- Joins a drone's arm to the bell-shaped pod that houses its motor, and lets the wiring through.
- Datum: centre of the arm's end. The arm is a tube, 38 mm outside and 36.4 inside, rising at 17°.
- Pod: its vertical axis stands 77.1 mm beyond the datum, and its motor face lies 59.2 mm above. Outside radius 57.5 at 22 mm under that face, 59 at 48 and 59.6 at 74; wall 1.2 mm.
- The pod has an upright oval window, 42 × 39.8 mm, centred 53.5 mm under the motor face.
- Load on the pod's axis: 47 N upward, so 3.6 N m at the arm's end, and an estimated 6 N m of tilt in fast flight.
- Leads must pass with their connectors fitted.
- Rain, vibration. 720 a year.

A seat for a sloping tube on one side and a curved pod on the other is a shape to mould, and 720 a year pay for the tool. PA6-GF30 gives the stiffness.

The arm enters a 70 mm cuff. Its bore is 38.2 mm at the bottom and opens by 0.6° for the core, so the glue gap grows toward the mouth. Four pads stop the arm's end before it rides up the rounded corner. A 1.4 mm web behind them has a 30 mm opening for the leads.

Outside, the cuff flares into an oval flange, 1.4 mm thick at top and bottom and 1.1 mm at the sides, that follows the pod's curve and spreads the load over its thin wall. Lift tries to peel the lower edge, so two rivet holes sit there. A neck enters the pod's window and places the parts to about 0.5 mm while the glue sets. The neck slopes and the window is cut level, so a neck as wide as the window, 39.8 mm at the pod's wall, would run 0.2 mm into the window's lower edge. At 39 mm it clears that edge by 0.2 mm. A groove between neck and flare avoids a thick lump of plastic. One more hole, under the cuff, takes a rivet that clocks the arm.

CAD program (CadQuery, mm):

```python
"""Pod sleeve."""

import math
import cadquery as cq

WHEELBASE = 1600
ARM_Z = 430
MOTOR_Z = 580
RIVET_HOLE = 3.3
DRAFT = 0.6


def sin(degrees):
    return math.sin(math.radians(degrees))


def cos(degrees):
    return math.cos(math.radians(degrees))


def tan(degrees):
    return math.tan(math.radians(degrees))


ARM_D, ARM_WALL, ARM_ROOT, ARM_BEND_R, ARM_RISE, ARM_TIP = 38, 0.8, 53, 900, 17, 176
COUPLING_X = 236
FLANGE_T = 2.5
ARM_START = COUPLING_X + FLANGE_T
ARM_END = (ARM_START + ARM_ROOT + ARM_BEND_R * sin(ARM_RISE) + ARM_TIP * cos(ARM_RISE),
           ARM_BEND_R * (1 - cos(ARM_RISE)) + ARM_TIP * sin(ARM_RISE))
POD_CURVE = [(48.5, 20), (54, 0), (57.5, -22), (59, -48), (59.6, -74), (60, -100)]  # radius, height
POD_WALL = 1.2
SLEEVE_L, SLEEVE_D, SLEEVE_FLARE = 70, 41.4, [(21.4, -8), (33, 35)]  # radius, and length past the arm's end
SLEEVE_RIM, SLEEVE_RIM_DRAFT, SLEEVE_FLANGE_T, SLEEVE_BLEND = (44, 36), 7, 1.5, 2
POD_RIVET_R, POD_RIVET_Z, POD_RIVET_ANGLE, POD_RIVET_GRIP = 60.9, -73, 24, 2.5  # two rivets under the arm, where lift would peel the flange
SLEEVE_WEB, SLEEVE_CORNER_R, SLEEVE_PORT_D, SLEEVE_THROAT_D = 1.4, 0.8, 30, 35.8
SLEEVE_STOPS, SLEEVE_STOP_D = 4, 3  # pads on the web keep the arm's end out of the rounded corner
SLEEVE_GROOVE, SLEEVE_GROOVE_R = [(19.6, 5), (19.2, 35), (30.4, 35), (23.8, 18), (21.2, 5)], 0.6  # the sloping neck clears the level window's lower edge by 0.2
TIP_RIVET_Z = -10


def drafted(diameter, length, lean=DRAFT):
    """A pin that stands on z = 0 and narrows upward; with a negative lean it widens."""
    return cq.Workplane(obj=cq.Solid.makeCone(diameter / 2, diameter / 2 - length * tan(lean), length))


ARM_SEAT = cq.Plane(
    origin=(ARM_END[0] - WHEELBASE / 2, 0, ARM_END[1] + ARM_Z - MOTOR_Z),
    xDir=(0, 1, 0),
    normal=(cos(ARM_RISE), 0, sin(ARM_RISE)),
)
POD_PLANE = cq.Plane(origin=(0, 0, 0), xDir=(cos(30), sin(30), 0), normal=(sin(30), -cos(30), 0))


def from_arm_seat(body):
    """A body of the pod, as seen from the arm's end."""
    return cq.Workplane(obj=ARM_SEAT.toLocalCoords(body.val()))


def revolved_pod(curve):
    """The solid inside a curve of (radius, height) points."""
    return (
        cq.Workplane(POD_PLANE)
        .spline(curve)
        .lineTo(0, curve[-1][1])
        .lineTo(0, curve[0][1])
        .close()
        .revolve(360, (0, 0, 0), (0, 1, 0))
    )


def pod_skin():
    """The bell as a solid, before its foot is cut off."""
    return revolved_pod(POD_CURVE)


def pod_room():
    """The bell's hollow, below the ledge."""
    return revolved_pod([(r - POD_WALL, z) for r, z in POD_CURVE[1:]])


def sleeve_skin():
    """A trumpet along z that blends into the outer face of its flange; the arm ends at z = 0."""
    return (
        cq.Workplane("XZ")
        .moveTo(SLEEVE_D / 2, -SLEEVE_L)
        .lineTo(*SLEEVE_FLARE[0])
        .tangentArcPoint(SLEEVE_FLARE[1], relative=False)
        .lineTo(0, SLEEVE_FLARE[1][1])
        .lineTo(0, -SLEEVE_L)
        .close()
        .revolve(360, (0, 0, 0), (0, 1, 0))
        .union(from_arm_seat(pod_skin()).translate((0, 0, -SLEEVE_FLANGE_T)))
        # the seam between trumpet and flange
        .edges(cq.selectors.BoxSelector((-40, -40, 0), (40, 40, 40), boundingbox=True))
        .fillet(SLEEVE_BLEND)
    )


def sleeve_rim():
    """The drafted oval that bounds the flange."""
    low, high = -SLEEVE_L - 1, SLEEVE_L
    return (
        cq.Workplane("XY")
        .workplane(offset=low)
        .ellipse(*[half - low * tan(SLEEVE_RIM_DRAFT) for half in SLEEVE_RIM])
        .workplane(offset=high - low)
        .ellipse(*[half - high * tan(SLEEVE_RIM_DRAFT) for half in SLEEVE_RIM])
        .loft()
    )


def sleeve_seat():
    """The room for the arm, as far as the web."""
    stops = (
        cq.Workplane("XY")
        .polarArray(ARM_D / 2 - ARM_WALL, 180 / SLEEVE_STOPS, 360, SLEEVE_STOPS)
        .circle(SLEEVE_STOP_D / 2)
        .extrude(SLEEVE_WEB)
    )
    return (
        drafted(ARM_D + 0.2, SLEEVE_L + SLEEVE_CORNER_R, -DRAFT)
        .rotate((0, 0, 0), (1, 0, 0), 180)
        .translate((0, 0, SLEEVE_CORNER_R))
        .faces(">Z")
        .edges()
        .fillet(SLEEVE_CORNER_R)
        .cut(stops)
    )


def sleeve_throat():
    """The cable way through the neck."""
    return (
        drafted(SLEEVE_THROAT_D, SLEEVE_FLARE[1][1], -DRAFT)
        .translate((0, 0, SLEEVE_CORNER_R + SLEEVE_WEB))
        .faces("<Z")
        .edges()
        .fillet(SLEEVE_CORNER_R)
    )


def sleeve_groove():
    """The groove between neck and skirt."""
    return (
        cq.Workplane("XZ")
        .polyline(SLEEVE_GROOVE[::-1])
        .close()
        .revolve(360, (0, 0, 0), (0, 1, 0))
        .faces("<Z")
        .edges()
        .fillet(SLEEVE_GROOVE_R)
    )


def sleeve_neck():
    return (
        cq.Workplane("XZ")
        .polyline([(0, 0), (SLEEVE_GROOVE[0][0], 0), *SLEEVE_GROOVE[:2], (0, SLEEVE_GROOVE[1][1])])
        .close()
        .revolve(360, (0, 0, 0), (0, 1, 0))
        .cut(from_arm_seat(pod_room()))
    )


def make_pod_sleeve():
    """The arm butts on its web's pads, its flange is bonded and riveted to the pod, and its neck enters the pod's window with a little play."""
    port = cq.Workplane("XY").circle(SLEEVE_PORT_D / 2).extrude(SLEEVE_L, both=True)
    tip_rivet = cq.Workplane("XZ").center(0, TIP_RIVET_Z).circle(RIVET_HOLE / 2).extrude(ARM_D)
    sleeve = (
        sleeve_skin()
        .intersect(sleeve_rim())
        .cut(from_arm_seat(pod_skin()))
        .union(sleeve_neck())
        .cut(sleeve_seat())
        .cut(sleeve_throat())
        .cut(sleeve_groove())
        .cut(port)
        .cut(tip_rivet)
    )
    pod_rivet = (
        cq.Workplane("YZ", origin=(-POD_RIVET_R, 0, POD_RIVET_Z))
        .circle(RIVET_HOLE / 2)
        .extrude(POD_RIVET_GRIP, both=True)
    )
    for side in (-1, 1):
        sleeve = sleeve.cut(from_arm_seat(pod_rivet.rotate((0, 0, 0), (0, 0, 1), side * POD_RIVET_ANGLE)))
    return sleeve


result = make_pod_sleeve()
```
